- The bowl of a counter balance lies loose on this part, which hangs from a one-legged stirrup.
- Datum: the centre of the bowl's bottom.
- Bowl: a 40 mm flat bottom, then a sphere of 79.8 mm radius up to a rim 150 mm across, 50 mm up. It lifts off upward and away from the stirrup's leg.
- Stirrup: a 6 mm mild steel leg. Its axis passes 95.4 mm out and 9.9 mm up, and leans 20° inward going up. The joint is permanent.
- Balance: all hangs from a point 213 mm plumb above the datum. The stirrup weighs 52 g, centred 50 mm toward the leg. The bowl should hang level. Allow about 110 g for this part.
- Stop: a ring of 10 mm rod, 68 mm in centreline radius, lies below. The cradle must land level when the ring's top is 4 mm above the datum.
- Load: 15 N of goods, up to 20 mm off centre.
- 2,000 a year.

Ribs, a leaning socket and a bowl-shaped hollow in one thin part suit investment casting in steel. The socket is drilled afterwards.

Three long arms, one toward the leg and two at the back, hold the bowl out to a 50 mm radius. A short cross rib adds two supports at the sides. Together they hold the bowl to about 33 mm from its centre in every direction, more than the 20 mm asked. The ribs are 4 mm wide.

All three long arms have flat soles 4 mm above the datum where they cross the ring, so the cradle lands level on three points.

The stirrup pulls to one side, so a curved heel, 11 mm wide and 6 mm high, joins the rear arms. The cradle's own centre must lie 52 × 50 / 110 = 24 mm behind the middle; the level is to be tested.

The socket is 12 mm across, with a 6.1 mm hole that leaves 0.05 mm all round for brazing.

CAD program (CadQuery, mm):

```python
"""Cradle."""

from math import cos, radians, sin, sqrt
import cadquery as cq

SPLAY = 20
CRANK_ANGLE = 66
STEM_L, CRANK_L, LEG_L = 71, 28, 133
BOWL_D, BOWL_H, BOWL_DROP = 150, 50, 213  # its centre lies plumb under the eye
BOWL_FLAT = 40
RIB_W, RIB_H, HUB_Z, CROSS_X, CROSS_R = 4, 6, -4.5, 10, 36
HORN_R, HORN_H = 50, 15  # the three long arms hold the bowl out to this radius; the front one rises to a horn as the others do
FRONT_SOLE, REAR_SOLE, SOLE_Z = 89, 75, 4  # from the horns out to these radii their soles are flat, and land on the ring
FORK, HEEL_X, HEEL_R, HEEL_W = 30, -38, 53, 11  # the heel joins the two rear arms and offsets the stirrup's one leg
BOSS_D, BOSS_END, BOSS_H, MOUTH_SLOPE, SPOT_D = 12, 9, 21, 35, 10
BOSS_HOLE = 6.1


def down(length, angle):
    """A step downward in a side view, leaning outward by the angle."""
    return cq.Vector(length * sin(radians(angle)), -length * cos(radians(angle)))


KNEE = down(STEM_L, SPLAY) + down(CRANK_L, CRANK_ANGLE)
FOOT = KNEE + down(LEG_L, SPLAY)
SOCKET = cq.Plane(
    origin=(FOOT.x, 0, FOOT.y + BOWL_DROP),
    xDir=(cos(radians(SPLAY)), 0, sin(radians(SPLAY))),
    normal=(-sin(radians(SPLAY)), 0, cos(radians(SPLAY))),
)  # the socket's underside, looking up the leg


def bowl_body():
    """The bowl as a solid: a sphere's cap with a flat bottom."""
    centre = ((BOWL_D / 2) ** 2 + BOWL_H ** 2 - (BOWL_FLAT / 2) ** 2) / (2 * BOWL_H)
    ball = cq.Workplane("XY", origin=(0, 0, centre)).sphere(sqrt(centre ** 2 + (BOWL_FLAT / 2) ** 2))
    return ball.intersect(cq.Workplane("XY").circle(BOWL_D).extrude(BOWL_H))


def cradle_arm(*end):
    """A long arm along x, from the hub past the horn that holds the bowl; the points shape its end, from the sole upward."""
    at = cq.selectors.NearestToPointSelector
    return (
        cq.Workplane("XZ", origin=(0, RIB_W / 2, 0))
        .polyline([
            (0, HUB_Z), (BOWL_FLAT / 2, HUB_Z), (HORN_R, SOLE_Z),
            *end,
            (HORN_R + 7, SOLE_Z + RIB_H), (HORN_R + 2, HORN_H), (0, HORN_H),
        ])
        .close()
        .extrude(RIB_W)
        .edges(at((BOWL_FLAT / 2, 0, HUB_Z)) + at((HORN_R, 0, SOLE_Z)))
        .fillet(30)
        .edges(at((HORN_R + 7, 0, SOLE_Z + RIB_H)))
        .fillet(5)
    )


def fork_corner(beyond, radius):
    """Where a line so far beyond the middle of a rear arm meets an arc about the heel's centre."""
    apex = beyond / sin(radians(FORK))
    reach = apex - HEEL_X
    length = reach * cos(radians(FORK)) + sqrt(radius ** 2 - (reach * sin(radians(FORK))) ** 2)
    return apex - length * cos(radians(FORK)), length * sin(radians(FORK))


def cradle_heel():
    """The curved heel between the ends of the rear arms."""
    inner_r = HEEL_R - HEEL_W
    inner_x, inner_y = fork_corner(RIB_W / 2, inner_r)
    outer_x, outer_y = fork_corner(RIB_W / 2, HEEL_R)
    return (
        cq.Workplane("XY", origin=(0, 0, SOLE_Z))
        .moveTo(inner_x, inner_y)
        .lineTo(outer_x, outer_y)
        .threePointArc((HEEL_X - HEEL_R, 0), (outer_x, -outer_y))
        .lineTo(inner_x, -inner_y)
        .threePointArc((HEEL_X - inner_r, 0), (inner_x, inner_y))
        .close()
        .extrude(RIB_H)
        .edges("|Z")
        .edges(">Y or <Y")
        .fillet(5)
    )


def cradle_boss():
    """The stirrup's socket, with a sloping mouth."""
    boss = (
        cq.Workplane(SOCKET)
        .transformed(rotate=(90, 0, 0))
        .moveTo(0, 0)
        .lineTo(0, BOSS_H + BOSS_D)
        .lineTo(BOSS_D / 2, BOSS_H + BOSS_D)
        .lineTo(BOSS_D / 2, BOSS_END)
        .tangentArcPoint((BOSS_END / 2, 0), relative=False)
        .close()
        .revolve(360, (0, 0, 0), (0, 1, 0))
    )
    above_mouth = (
        cq.Workplane(SOCKET)
        .transformed(offset=(0, 0, BOSS_H), rotate=(0, MOUTH_SLOPE, 0))
        .rect(4 * BOSS_D, 4 * BOSS_D)
        .extrude(2 * BOSS_D)
    )
    return boss.cut(above_mouth)


def cradle_casting():
    """A cross under the bowl. Its front arm ends in the stirrup's socket; its rear arm forks and ends in a curved heel."""
    foot, top = cq.Vector(SOCKET.origin.x, SOCKET.origin.z), SOLE_Z + RIB_H
    front = (
        cradle_arm((FRONT_SOLE, SOLE_Z), foot, foot + down(-1.5 * RIB_H, SPLAY), (FRONT_SOLE - 10, top))
        .edges(cq.selectors.NearestToPointSelector((FRONT_SOLE, 0, SOLE_Z)))
        .fillet(5)
    )
    rear = cradle_arm((REAR_SOLE, SOLE_Z), (REAR_SOLE, top))
    cross = (
        cq.Workplane("YZ", origin=(CROSS_X - RIB_W / 2, 0, 0))
        .polyline([(-CROSS_R, 9), (-CROSS_R, 3), (-RIB_W, HUB_Z), (RIB_W, HUB_Z), (CROSS_R, 3), (CROSS_R, 9)])
        .close()
        .extrude(RIB_W)
    )
    return (
        front
        .union(rear.rotate((0, 0, 0), (0, 0, 1), 180 - FORK))
        .union(rear.rotate((0, 0, 0), (0, 0, 1), 180 + FORK))
        .union(cradle_heel())
        .union(cross)
        .cut(bowl_body())
        .union(cradle_boss())
    )


result = (
    cradle_casting()
    .copyWorkplane(cq.Workplane(SOCKET).transformed(offset=(0, 0, -BOSS_D), rotate=(180, 0, 0)))
    .cboreHole(BOSS_HOLE, SPOT_D, BOSS_D)
)
```
